A motor shelf is carried and located by a wall along its left side, but its rear end still needs a support, which also has to hold the foot of a cable tower. From the cam shaft's axis on the base's top face, the shelf's underside is at height 51 mm and its rear end narrows to a tongue from x = −78 to −64 that ends at y = 101, in the plane of the tower's front face, while the cams sweep a radius of 89.5 mm up to height 26. The support bears part of the 1.25 kg motor and of a 154 N tooth force, in clean air at 20 to 25 °C; 60 are made a year.

Since the wall already sets the shelf's place, this support only has to be the right height and stay put. It needs no dowels, which might fight those of the wall. It is a block of 6061, milled and anodised, 14 × 33 × 51 mm.

The 14 mm width is that of the shelf's tongue. The front face stands at y = 68, so the nearest corner is √(64² + 68²) = 93.4 mm from the cam shaft and clears the cams by 3.9 mm.

One M5 screw enters from the base and one from the shelf, both on the same upright axis. A third M5 thread, 19.5 mm up in the rear face, takes the tower's screw. That face lies flat against the tower, which keeps the post from turning about its single foot screw.

CAD program (CadQuery, mm):

```python
"""Shelf post. The origin is on the base's top face, 100 mm from the cam shaft's axis toward +x."""

import cadquery as cq

UP = (0, 0, 1)
DOWN = (0, 0, -1)
FRONT = (0, -1, 0)
PITCH = {2: 0.4, 2.5: 0.45, 3: 0.5, 4: 0.7, 5: 0.8, 6: 1}
BASE_THICK = 15
SHELF_Z = (51, 70.5)
SHELF_POST = ((-178, -164), (68, 101))
SHELF_SCREW = (-171, 78, SHELF_Z[1] - 8.5)
TOWER = ((-178, -113.5), (101, 116), (6, 168.5))
TOWER_SCREW = (-171, TOWER[1][1] - 5.5, 19.5)
FOOT_SCREW = (-171, 78, 5.5 - BASE_THICK)


def block(xs, ys, zs):
    return (
        cq.Workplane("XY", origin=(xs[0], ys[0], zs[0]))
        .box(xs[1] - xs[0], ys[1] - ys[0], zs[1] - zs[0], centered=False)
    )


def tap(seat, way, d=5, length=20):
    """Tapped hole: the thread runs 1.5 pitches past the screw's tip, and the drill 3 more."""
    plane = cq.Plane(origin=seat, normal=way)
    thread = cq.Workplane(plane).circle(d / 2).extrude(length + 1.5 * PITCH[d])
    drill = cq.Workplane(plane).circle((d - PITCH[d]) / 2).extrude(length + 4.5 * PITCH[d])
    return thread.union(drill)


result = (
    block(*SHELF_POST, (0, SHELF_Z[0]))
    .cut(tap(FOOT_SCREW, UP))
    .cut(tap(SHELF_SCREW, DOWN))
    .cut(tap(TOWER_SCREW, FRONT))
)
```
